- Weather cover over a mower's chassis, taken off by one person for service. 30 a year, no forming tools.
- Datum: rear axle line, ground, centreline.
- Side tabs with M6 threads: outer faces 368 mm out, 212 mm ahead and 350 mm up; 750 mm ahead and 366 mm up.
- Middle stay with M6 thread: 765 mm ahead, 400 mm up, sloping 2.7° down forward.
- The engine rises through the cover to 483 mm. It spans 140 mm to each side, 295 to 682 mm ahead. Its tank reaches 205 mm left, 515 to 682 mm ahead.
- Axle bearings outside the chassis reach 268 mm up. Tyres begin 396 mm out.
- A round antenna, about 152 mm across at cover height, stands 1,042 mm ahead. Its rim, 412 to 419 mm up, is 182 mm across.
- A second antenna with an M12 stud mounts on top.
- A rear box begins 140 mm behind the axle and reaches 200 mm to each side and 412 mm up. A front box, 830 to 1,087 mm ahead, reaches 120 mm to each side and 280 mm up.
- Sun, rain, thrown grass.

One person lifts it, so I use 2 mm aluminium 5052-H32, which folds without cracking and weighs a third of steel. Every shape is a straight fold in a laser-cut blank.

The skirts' inner faces stand 736 mm apart, flush on the tabs, and the cover is 740 mm wide. That leaves 26 mm to each tyre. The skirts' lower edges rise toward the front and pass about 9 mm above the axle bearings. An 18 mm inside radius joins them to the top.

The opening is 300 mm wide and 446 mm long, which leaves 10 mm beside the engine. A bay at its left front reaches 236 mm out, so the tank can rise and be filled. A round notch of 87 mm radius clears the front antenna in place, but not its rim of 91 mm radius above. So the cover does not come straight up: lift it 4 mm, slide it back 16 mm, then lift it off. The tail is cut out round the rear box, 6 mm beside it and 4 mm above, and the nose ends about 4 mm above the front box.

Ahead of the last screws the top would be a loose edge. Folding the nose down twice, by 27° and 46°, stiffens it. Five M6 screws hold the cover, which is powder-coated red.

CAD program (CadQuery, mm):

```python
"""Cover. Its top's outer face lies on z = 0, from the rear edge toward -y.
On the mower that edge lies 166 behind the axle and 446 above the ground, and the top slopes 2.7 degrees down forward."""

import cadquery as cq

SIDES = (-1, 1)  # right, left
CLEAR = {3: 3.4, 4: 4.5, 5: 5.5, 6: 6.6, 8: 9, 10: 11, 12: 13.5}  # clearance holes, ISO 273 medium
FRAME_X, SIDE_T = 366, 4  # outer face of the side plates
INNER_X = FRAME_X - SIDE_T
TAB_T = 6
COVER_T, COVER_R, FOLD_R = 2, 18, 2
COVER_REAR = 166
COVER_L = 1178
COVER_X = INNER_X + TAB_T  # inner face of the skirts
COVER_HALF = COVER_X - COVER_R
SKIRT_REAR, SKIRT_KNEE, SKIRT_FRONT = 182, (1008, 57), (1150, 32)
SKIRT_SCREWS, SKIRT_HOLE, TOP_SCREW = ((382, 78), (919, 37)), (382, 114), 932
OPENING_HALF, OPENING_REAR, OPENING_FRONT, BAY_X, BAY_REAR = 150, 422, 868, 236, 660
NOSE_ANGLE, NOSE_L, CHIN_ANGLE, CHIN_L, NOTCH_HALF, NOTCH_R = 27, 86, 46, 58, 105, 87
CHEEK = ((0, 3), (28, 3), (80, 49), (76, 55), (0, 55))  # (back, up the chin)
TAIL_H, TAIL_LIP, TAIL_GAP = 150, 26, 206
PUCK_AT = 250
PUCK_STUD = 12
DOME_Y = -1042


def rounded_outline(points):
    """A closed outline through (x, y) or (x, y, corner radius)."""
    outline = cq.Wire.makePolygon([cq.Vector(*p[:2]) for p in points], close=True)
    for x, y, radius in (p for p in points if len(p) == 3):
        corner = min(outline.Vertices(), key=lambda v: (v.Center() - cq.Vector(x, y)).Length)
        outline = outline.fillet2D(radius, [corner])
    return outline


def panel(plane, points, thickness):
    flat = cq.Solid.extrudeLinear(rounded_outline(points), [], cq.Vector(0, 0, thickness))
    return flat.moved(cq.Location(plane))


def bend(plane, start, end, angle, thickness, radius):
    """Folds the edge from start to end of a panel that lies to its left; a positive angle folds toward the plane's z.
    Gives the fold and the plane of the next panel, with its origin in the middle of the fold and y pointing away from it."""
    a, b = plane.toWorldCoords(start), plane.toWorldCoords(end)
    up, along = plane.zDir, (b - a).normalized()
    hinge = a + up * (thickness + radius if angle > 0 else -radius)
    axis = -along if angle > 0 else along
    edge = cq.Wire.makePolygon([a, b, b + up * thickness, a + up * thickness], close=True)
    fold = cq.Solid.revolve(edge, [], abs(angle), hinge, hinge + axis)
    turn = cq.Location(hinge) * cq.Location(cq.Vector(0, 0, 0), axis, abs(angle)) * cq.Location(-hinge)
    return fold, cq.Plane(turn * cq.Location(cq.Plane((a + b) * 0.5, -along, up)))


top, rear, t = cq.Plane((0, 0, -COVER_T), (1, 0, 0), (0, 0, 1)), -FOLD_R - COVER_T, COVER_T
drop = COVER_R + t  # of the skirts' flat faces

opening = [
    (-OPENING_HALF, -OPENING_REAR, 6),
    (-OPENING_HALF, -OPENING_FRONT, 6),
    (BAY_X, -OPENING_FRONT, 6),
    (BAY_X, -BAY_REAR, 25),
    (OPENING_HALF, -BAY_REAR, 20),
    (OPENING_HALF, -OPENING_REAR, 35),
]
cover = (
    cq.Workplane(top)
    .moveTo(0, (rear - COVER_L) / 2)
    .rect(2 * COVER_HALF, COVER_L + rear)
    .extrude(t)
    .cut(panel(top, opening, t))
    .cut(cq.Workplane(top).moveTo(0, DOME_Y - COVER_REAR).circle(NOTCH_R).extrude(t))
    .cut(cq.Workplane(top).moveTo(0, -PUCK_AT).circle(CLEAR[PUCK_STUD] / 2).extrude(t))
    .cut(cq.Workplane(top).moveTo(0, -TOP_SCREW).circle(CLEAR[6] / 2).extrude(t))
)

start, middle = 6, (6 + SKIRT_FRONT[0]) / 2
for s in SIDES:
    a, b = [(s * COVER_HALF, -SKIRT_FRONT[0]), (s * COVER_HALF, -start)][::s]
    fold, skirt = bend(top, a, b, -90, t, COVER_R)
    edge = [(start, drop), (start, SKIRT_REAR, 6), SKIRT_KNEE, SKIRT_FRONT, (SKIRT_FRONT[0], drop)]
    outline = [(s * (along - middle), down - drop, *r) for along, down, *r in edge]
    cover = cover.union(fold).union(panel(skirt, outline, t))

    # one horn of the nose: brow, chin and two cheeks
    half = (COVER_HALF - NOTCH_HALF) / 2
    a, b = sorted([(s * NOTCH_HALF, -COVER_L), (s * COVER_HALF, -COVER_L)])
    fold, brow = bend(top, a, b, -NOSE_ANGLE, t, FOLD_R)
    half_chin = half + rear
    outline = [(-half, 0), (half, 0), (half_chin, NOSE_L), (-half_chin, NOSE_L)]
    cover = cover.union(fold).union(panel(brow, outline, t))
    fold, chin = bend(brow, (half_chin, NOSE_L), (-half_chin, NOSE_L), -CHIN_ANGLE, t, FOLD_R)
    outline = [(-half_chin, 0), (half_chin, 0), (half_chin, CHIN_L), (-half_chin, CHIN_L)]
    cover = cover.union(fold).union(panel(chin, outline, t))
    low, high = CHIN_L - CHEEK[0][1], CHIN_L - CHEEK[-1][1]
    for e in SIDES:
        a, b = [(e * half_chin, high), (e * half_chin, low)][::e]
        fold, cheek = bend(chin, a, b, -90, t, FOLD_R)
        outline = [(e * (up - CHIN_L / 2), back) for back, up in CHEEK]
        cover = cover.union(fold).union(panel(cheek, outline, t))

fold, tail = bend(top, (COVER_HALF - 2, rear), (2 - COVER_HALF, rear), -90, t, FOLD_R)
edge = [(COVER_HALF - 2, 0), (COVER_HALF - 2, TAIL_H, 6), (TAIL_GAP, TAIL_H, 6), (TAIL_GAP, TAIL_LIP, 4)]
cover = cover.union(fold).union(panel(tail, edge + [(-x, *rest) for x, *rest in edge[::-1]], t))

# holes through both skirts
screws = (
    cq.Workplane("YZ")
    .pushPoints([(-along, -down) for along, down in SKIRT_SCREWS])
    .circle(CLEAR[6] / 2)
    .extrude(COVER_X + 12, both=True)
)
holes = cq.Workplane("YZ").moveTo(-SKIRT_HOLE[0], -SKIRT_HOLE[1]).circle(5 / 2).extrude(COVER_X + 12, both=True)

result = cover.cut(screws).cut(holes)
```
